A driverless reach truck stands on two legs that run forward beside its load. This part stiffens the right leg and carries three attachments. Datum: x outward from the frame's side face, y forward from the truck's rear datum, z up from the floor.

- Welds to the frame's side face and to a channel rail whose back lies at x 0, z 80 to 230.
- May run from y 132 to y 1,540, where the axle plate begins.
- Bumper plate: lies against it from below at z 90; three M8 at x 20, y 230, 450 and 670.
- Charging box: stands on it at z 270; two M8 at x 20, y 828 and 1,052.
- Scanner shelf: bolts to its outer side, which may lie up to 50 out; four M8 at y 1,430 and 1,480, z 180 and 240.
- A 6 mm scanner lead crosses it at y 1,510, z 238.
- The leg bends with up to 6.5 kN·m near y 1,150.
- Painted, indoor use; 300 a year.

The bumper and charging box fix the lower and upper faces at z 90 and 270, so the part is 180 high. That height also suits the bending. A solid 40 × 180 bar has a section modulus of 40 × 180² / 6 = 216,000 mm³, so 6.5 kN·m gives about 30 MPa even without the rail's help.

S355 flat bar, sawn to length and drilled, needs no tooling and welds to frame and rail along straight edges. It runs from y 180 to 1,540 and butts against the axle plate's end.

The 40 mm thickness puts the upper and lower screws in its middle and leaves room for blind threads from the side. All are M8: 18 deep below and at the side, 16 deep on top. Nothing needs a nut behind it, where the rail would be in the way. A plain 16 mm cross hole passes the lead with 5 mm all round.

The model, in CadQuery:

```python
"""Right leg bar. Here x = 0 is the middle of its thickness, 20 out from the frame's side face; y and z are the brief's."""

import cadquery as cq

LEG_T, LEG_Y0, LEG_Y1, LEG_Z0, LEG_Z1 = 40, 180, 1540, 90, 270
RAIL_H = 150
RAIL_Z = 155
RAIL_TOP = RAIL_Z + RAIL_H / 2
DUCT_LEAD_Z = RAIL_TOP + 8
LEG_LEAD_Y = 1510
LEG_LEAD_HOLE = 16
BUMPER_BOLT_YS = (230, 450, 670)
LEG_SHELF_BOLTS = [(y, z) for y in (1430, 1480) for z in (180, 240)]
CHARGE_BOLT_YS = (828, 1052)
PITCH = {3: 0.5, 4: 0.7, 5: 0.8, 6: 1, 8: 1.25, 10: 1.5, 12: 1.75, 16: 2, 20: 2.5}
TAP_DRILL = {3: 2.5, 4: 3.3, 5: 4.2, 6: 5, 8: 6.8, 10: 8.5, 12: 10.2, 16: 14}


def tapped(m, depth, face, spots):
    """Blind threads, each running into the work from a spot on the face plane, drilled three pitches deeper."""
    core, floor = TAP_DRILL[m] / 2, depth + 3 * PITCH[m]
    hole = (
        cq.Workplane("XZ")
        .polyline([(0, 0), (m / 2, 0), (m / 2, -depth), (core, -depth), (core, -floor), (0, -floor - 0.6 * core)])
        .close()
        .revolve(360, (0, 0, 0), (0, 1, 0))
        .val()
    )
    return cq.Workplane(face).pushPoints(spots).eachpoint(lambda loc: hole.moved(loc), useLocalCoordinates=True)


# Each face plane has its local x along the bar
bottom = cq.Plane(origin=(0, 0, LEG_Z0), xDir=(0, 1, 0), normal=(0, 0, -1))
top = cq.Plane(origin=(0, 0, LEG_Z1), xDir=(0, 1, 0), normal=(0, 0, 1))
side = cq.Plane(origin=(LEG_T / 2, 0, 0), xDir=(0, 1, 0), normal=(1, 0, 0))

lead_hole = (
    cq.Workplane("YZ")
    .center(LEG_LEAD_Y, DUCT_LEAD_Z)
    .circle(LEG_LEAD_HOLE / 2)
    .extrude(LEG_T / 2, both=True)
)

result = (
    cq.Workplane("XY", origin=(0, LEG_Y0, LEG_Z0))
    .box(LEG_T, LEG_Y1 - LEG_Y0, LEG_Z1 - LEG_Z0, centered=(True, False, False))
    .cut(tapped(8, 18, bottom, [(y, 0) for y in BUMPER_BOLT_YS]))
    .cut(tapped(8, 16, top, [(y, 0) for y in CHARGE_BOLT_YS]))
    .cut(tapped(8, 18, side, LEG_SHELF_BOLTS))
    .cut(lead_hole)
)
```
